On the supply side of a hinged fuse carrier, one blade per phase links the fuse clip to a fixed jaw. It carries 50 A.

Datum: the carrier's face, and the blade's centre in plan. The jaw grips a 2 mm blade on a line 30 mm below the face; rivet heads in the jaw stand 42.7 mm below it. The way in is a slot of 14.8 × 3.4 mm. The clip's M3 screw sits 14.5 mm towards the fuse's middle and 7.5 mm to one side. A 2.9 mm screw fixes the blade to the carrier, 8.5 mm to that same side. A rib on the carrier, 13.7 mm to that side, can stop it turning. The jaw presses with 22 N on each face, and the blade enters on a 168 mm arc. Make 60,000 a year.

Blade and foot are one piece, so the only joints are the clip and the jaw. Copper strip of 10 × 2 mm gives 20 mm² and 2.5 A/mm².

The blade is 35 mm long. It passes the grip line by 5 mm and stays 7.7 mm clear of the rivets. Its tip is bevelled at 15° on both faces to a 1 mm land, to open the jaw gently. The bevel takes 1.9 mm, so 3 mm of full thickness still lies beyond the grip line.

The foot is bent at 90° with a 1.6 mm inner radius. It is 24.5 mm long and 10 mm wide, enough to reach the clip's screw. Its far edge runs 0.1 mm from the carrier's rib, so one fixing screw is enough.

Stamping suits this flat blank with one bend. Silver plating keeps the sliding contact low in resistance.

The part in build123d (millimetres):

```python
"""Supply blade. x runs down from the carrier's face; the blade's centre in plan is at y = 0, z = 1."""

from math import radians, tan
from build123d import *

WIDTH = 94
BAR_W = 10
BAR_T = 2
CLIP_OFF = 17.5
BLADE_OFF = 32
BLADE_SIDE = 7.5
BLADE_L, BLADE_R, BEVEL, BEVEL_LAND = 35, 1.6, 15, 1
BLADE_FOOT = BLADE_R + BAR_T + 1 + BAR_W
BLADE_SCREW_SIDE = 8.5
SMALL_CLEAR = 3.4
CUT = Mode.SUBTRACT


def across(*points, width=2 * WIDTH):
    """A profile in x and z, extruded along y to both sides."""
    with BuildPart() as part:
        with BuildSketch(Plane.XZ):
            Polygon(*points, align=None)
        extrude(amount=width / 2, both=True)
    return part.part


hand = -1

# The blade points along x; its foot stands at x = 0 and reaches to the clip on the side given by hand
reach, bend = hand * (BLADE_OFF - CLIP_OFF), BLADE_R + BAR_T
side = (BAR_T - BEVEL_LAND) / 2
with BuildPart() as blade:
    with BuildLine(Plane.XZ):
        FilletPolyline((BLADE_L, BAR_T / 2), (BAR_T / 2, BAR_T / 2), (BAR_T / 2, bend + 3), radius=BLADE_R + BAR_T / 2)
    with BuildSketch(Plane.YZ.offset(BLADE_L)):
        Rectangle(BAR_W, BAR_T, align=(Align.CENTER, Align.MIN))
    sweep()
    with BuildSketch(Plane.YZ):
        with Locations((reach / 2, BLADE_FOOT - BAR_W / 2)):
            RectangleRounded(abs(reach) + BAR_W, BAR_W, 1)
        with Locations((reach, BAR_T / 2 + BLADE_SIDE), (0, BAR_T / 2 + BLADE_SCREW_SIDE)):
            Circle(SMALL_CLEAR / 2, mode=CUT)
    extrude(amount=BAR_T)
    for face, inward in ((0, side), (BAR_T, -side)):
        add(across((BLADE_L - side / tan(radians(BEVEL)), face), (BLADE_L, face), (BLADE_L, face + inward)), mode=CUT)

result = blade.part
```
